- Takes two contact bridges, one above and one below, along a row of fixed studs in a tap changer.
- Datum: the stud line, and the upright axis of the two pillars that guide the bridges.
- Moving bar: laminate, 10 mm thick, its front face 20 behind the axis, with two 6.6 holes at stud-line height, 12 to each side.
- Pillars: one up, one down, each with a 10 mm shoulder and an M6 end 9 long.
- Bridges: 56 long, from 14.2 in front of the axis to 19.8 behind it. Their inner faces lie 14 above and below the stud line, on two stud heads that they touch 11.1 in front of the axis. Each needs one more support here, and no other.
- Stud heads end 7.5 in front of the axis.
- A spring presses each bridge inward with 280 N and pulls its pillar outward as hard.
- Moving the bridges takes up to 157 N along the row.
- Oil at 110 °C.
- Make 900 a year.

A bridge seats surely on three points. Two are stud heads, so the carrier gives each bridge just one small pad. It is a brass block, sawn and milled, with open steps that a plain cutter reaches.

The body is 26.5 mm high and lies 0.75 mm clear of each seated bridge. Only the pads, 8 × 4 mm, rise to the full 28 mm. They sit at the very back, about 17.9 mm behind the pillar, because a long lever there puts more of the spring force on the studs: 280 × 17.9 / 29 / 2 = 86 N a head. The pad takes the other 107 N.

The front face is 6 mm ahead of the pillars and passes the stud heads with 1.5 mm to spare. One M6 thread runs right through for both pillars.

Two M6 holes in the back, 18.5 mm deep, hold the block to the bar. The push on the bridges pulls on one screw at a time, with at most 157 × 31 / 24 = 203 N. The block is 40 mm long, which leaves 5 mm of brass outside each thread.

CAD program (CadQuery, mm):

```python
"""Carrier."""

import math
import cadquery as cq

MID_Y = 30
CORE = {5: 4.2, 6: 5, 8: 6.8}  # tap drills
MOVING_Y = 50
HEAD_D = 28
CARRIER_L, CARRIER_FRONT, CARRIER_H, CARRIER_SCREWS, CARRIER_DEPTH, PAD_L, PAD_W = 40, 6, 26.5, 24, 18.5, 8, 4
CARRIER_BACK = MOVING_Y - MID_Y


def point_of(d):
    """Length of a 118 degree drill's point."""
    return d / 2 / math.tan(math.radians(59))


def turned(outline):
    """A solid about Z from its half section, as (diameter, z)."""
    return (
        cq.Workplane("XZ")
        .polyline([(d / 2, z) for d, z in outline])
        .close()
        .revolve(360, (0, 0, 0), (0, 1, 0))
    )


def tapped(m, depth):
    """The room of a blind hole that runs down from z = 0; a thread stops short of the bottom."""
    d = CORE[m]
    return turned(
        [(0, 0), (m, 0), (m, 1.5 - depth), (d, 1.5 - depth), (d, -depth), (0, -depth - point_of(d))]
    )


carrier = (
    cq.Workplane("XY", origin=(0, -CARRIER_FRONT, 0))
    .box(CARRIER_L, CARRIER_FRONT + CARRIER_BACK, CARRIER_H, centered=(True, False, True))
)
# with two stud heads, a three-point seat for each bridge
pad = (
    cq.Workplane("XY", origin=(0, CARRIER_BACK - PAD_W, 0))
    .box(PAD_L, PAD_W, HEAD_D, centered=(True, False, True))
)
carrier = carrier.union(pad)
carrier = carrier.cut(cq.Workplane("XY").circle(6 / 2).extrude(HEAD_D, both=True))  # M6

screw = tapped(6, CARRIER_DEPTH).rotate((0, 0, 0), (1, 0, 0), -90)
for x in (-CARRIER_SCREWS / 2, CARRIER_SCREWS / 2):
    carrier = carrier.cut(screw.translate((x, CARRIER_BACK, 0)))

result = carrier
```
